- Closes the back of a vacuum oven's cabinet. A technician takes it off to reach the insulation and the thermostat's bulb, with the mains cord still connected.
- Positions in mm: x from the centreline (right positive, seen from the front), z above the bench.
- Rear frame behind which it sits: holes for 3.5 mm screws at (±90, 356), (±153, 240) and (±153, 45). The frame's face is 2.5 inside the shell's rear edge.
- Shell around it: 327.6 wide inside, roof underside at z 366.8, inside top corners R17.8, bottom flanges up to z 13.2.
- Cord gland, 22 across, at (-5, 40), and fuse holder, 16 across, at (36, 40). Both stick out rearward from an earthed steel apron that spans x ±135, z 13 to 70, and ends 0.5 short of this cover.
- The fuse is changed from outside.
- Warm air leaves the cabinet through this cover, from the space above the top insulation. That board's rear edge spans x ±138, z 315.5 to 340.5, and ends 1.5 short of this cover. The rear frame's top bar reaches down to z 347.8.
- No load but its own weight.
- 400 needed yearly.

The cord and fuse holder belong to the apron, not to this cover, so the cover needs a way past them. A notch 75 mm wide and open at the bottom does that: the cover comes away rearward and clears the cord without a wire being undone. It runs 17 mm beyond both centres, which leaves 6 mm beside the gland and, for fingers, 9 mm beside the fuse holder. The apron, 0.5 mm behind the notch, keeps the wiring bay closed.

The cover is a flat laser-cut plate of 1.21 mm DC01, powder coated. It needs no folded edge, because six screws hold it against the rear frame.

The outline leaves 1.3 mm to the shell all round, so the coated edges do not rub. At 1.21 mm thick in a 2.5 mm recess, the plate stays within the shell's edge. The screw holes are 4 mm for 3.5 mm screws.

A row of five slots, 40 x 4 mm, runs near the top to let the warm air out. Its height matters: 6 mm lower, the slots would span z 336 to 340, wholly behind the edge of the top insulation, and air would reach them only through the 1.5 mm gap. The row is therefore at z 344, where the slots clear the insulation by 1.5 mm and the frame's top bar by 1.8 mm.

The part in OpenSCAD (millimetres):

```openscad
// Back cover, drawn flat as seen from the oven's front: x is the brief's x, y is the brief's z.

$fn = 96;

T = 1.21;
CLEAR = 4;
WIDTH = 330;
TOP = 368;
BOTTOM = 12;
ROOF_R = 19;
BACK_SCREWS = [for (s = [-1, 1], p = [[90, 356], [153, 240], [153, 45]]) [s * p[0], p[1]]];
GLAND_X = -5;
FUSE_X = 36;
CONTROL_Z = 40;

// An upright outline with two round top corners.
module arch(width, bottom, top, radius) {
    hull() {
        translate([-width / 2, bottom])
            square([width, top - bottom - radius]);
        for (s = [-1, 1])
            translate([s * (width / 2 - radius), top - radius])
                circle(r = radius);
    }
}

module slot(length, width) {
    hull()
        for (s = [-1, 1])
            translate([s * (length - width) / 2, 0])
                circle(d = width);
}

linear_extrude(height = T)
    difference() {
        arch(WIDTH - 5, BOTTOM + 2.5, TOP - 2.5, ROOF_R - 2.5);
        translate([(GLAND_X + FUSE_X) / 2, 0])
            arch(FUSE_X - GLAND_X + 34, BOTTOM, CONTROL_Z + 17, 8);
        for (p = BACK_SCREWS)
            translate(p)
                circle(d = CLEAR);
        // Slots between the top insulation and the frame's top bar
        for (i = [-2:2])
            translate([i * 50, TOP - 24])
                slot(40, 4);
    }
```
